- In a robot's shoulder joint, this part draws the inner races of two angular contact bearings together until they meet. The pair is matched back to back, so this gives it the preload that it was ground for.
- Hub: aluminium, with a 55 × 0.75 mm male thread from 0.3 mm below the upper race's face (z = 0) to 2.5 mm above it, then a 0.5 mm chamfer up to the rim.
- Inner race: its face runs from 55 to 59.3 mm across.
- Outer race: turns with the arm, from 63.7 mm outward.
- Above: a fixed sensor carrier at z = 3.1, glued to the hub after the ring is on. It reaches out over the ring.
- Pushed sideways, the arm puts about 1 kN along the axis.
- The fitter tightens it from the side, on the open hub, and may need to undo it later.
- Greased, 0 to 40 °C. 2 a year.

There is 3.1 mm of height and little width, so this is a plain threaded ring, 3 mm thick and 61 mm outside. It covers the whole face of the inner race and stays 1.3 mm inside the turning outer race. It also ends level with the hub's rim, below the carrier.

The fine 0.75 mm pitch gives 3.3 full turns of thread in the 2.5 mm below the hub's chamfer, and draws the races together gently. The preload isn't set by feel: it is ground into the pair, and the ring is tightened until the races meet, then on to about 15 N m. At a friction of 0.12 that clamps them with 2 kN, so the arm's 1 kN doesn't part them. This is done with hub and bearings warmed to 40 °C: from 20 to 40 °C the aluminium hub outgrows the two steel races, 14 mm high together, by nearly 0.004 mm, which would take most of a clamping given at 20 °C. In the cold the clamping rises instead, to 10 kN at most at 0 °C. Even that is light for the thread: 10 kN over half of a 55 mm thread, 2.5 mm long, is about 46 MPa.

With no room for flats or a hexagon, four holes in the rim take a pin spanner, each 1.5 mm across and 1.5 mm deep. At 15 N m a single pin carries about 0.5 kN, or 290 MPa in shear, so it must be a hardened one. Stainless steel stands up to the spanner better than aluminium would in such small holes. The ring is turned in one setting, so that its thread and face run true, and then drilled.

Nothing in the ring's shape keeps it from working loose and losing the preload, so it goes on with two small drops of low-strength locking compound, with activator, on the degreased thread. A full coat, at about 4 MPa over 430 mm² of thread, would hold with nearly 50 N m, more than a pin in these small holes can undo. The drops are therefore dabbed on with a needle, each about 2 mm across: together some 4 mm³, which fills the thread's gap of roughly 0.1 mm on about a tenth of that area. A single drop straight from the bottle, about 30 mm³, would coat most of the thread. The two small ones add 5 N m, so undoing the ring takes up to 20 N m, or 380 MPa in the pin. Before the ring is undone, the sensor carrier must come off, as it leaves only 0.1 mm, and hub and bearings are warmed to 40 °C again, as the tighter clamping of a cooler hub would overload pin and holes.

CAD program (CadQuery, mm):

```python
"""Large lock ring."""

import cadquery as cq

EDGE = 0.3  # lead-in chamfer
LOCK_T, LOCK_W = 3, 3
SPANNER_HOLES = 4  # in the lock ring's rim
BEARING_BORE = 55

r = BEARING_BORE / 2

# goes on with two small drops of low-strength locking compound, which its spanner holes can still undo
ring = (
    cq.Workplane("XY")
    .circle(r + LOCK_W)
    .extrude(LOCK_T)
    .faces("|Z")
    .edges()
    .chamfer(EDGE)
    .faces(">Z")
    .workplane()
    .hole(BEARING_BORE)
)

sink = cq.Solid.makeCylinder(LOCK_T / 4, LOCK_W / 2, cq.Vector(-LOCK_W / 2, 0, 0), cq.Vector(1, 0, 0))
spanner_holes = (
    cq.Workplane("XY", origin=(0, 0, LOCK_T / 2))
    .polarArray(r + LOCK_W, 45, 360, SPANNER_HOLES)
    .eachpoint(lambda loc: sink.moved(loc))
)

result = ring.cut(spanner_holes)
```
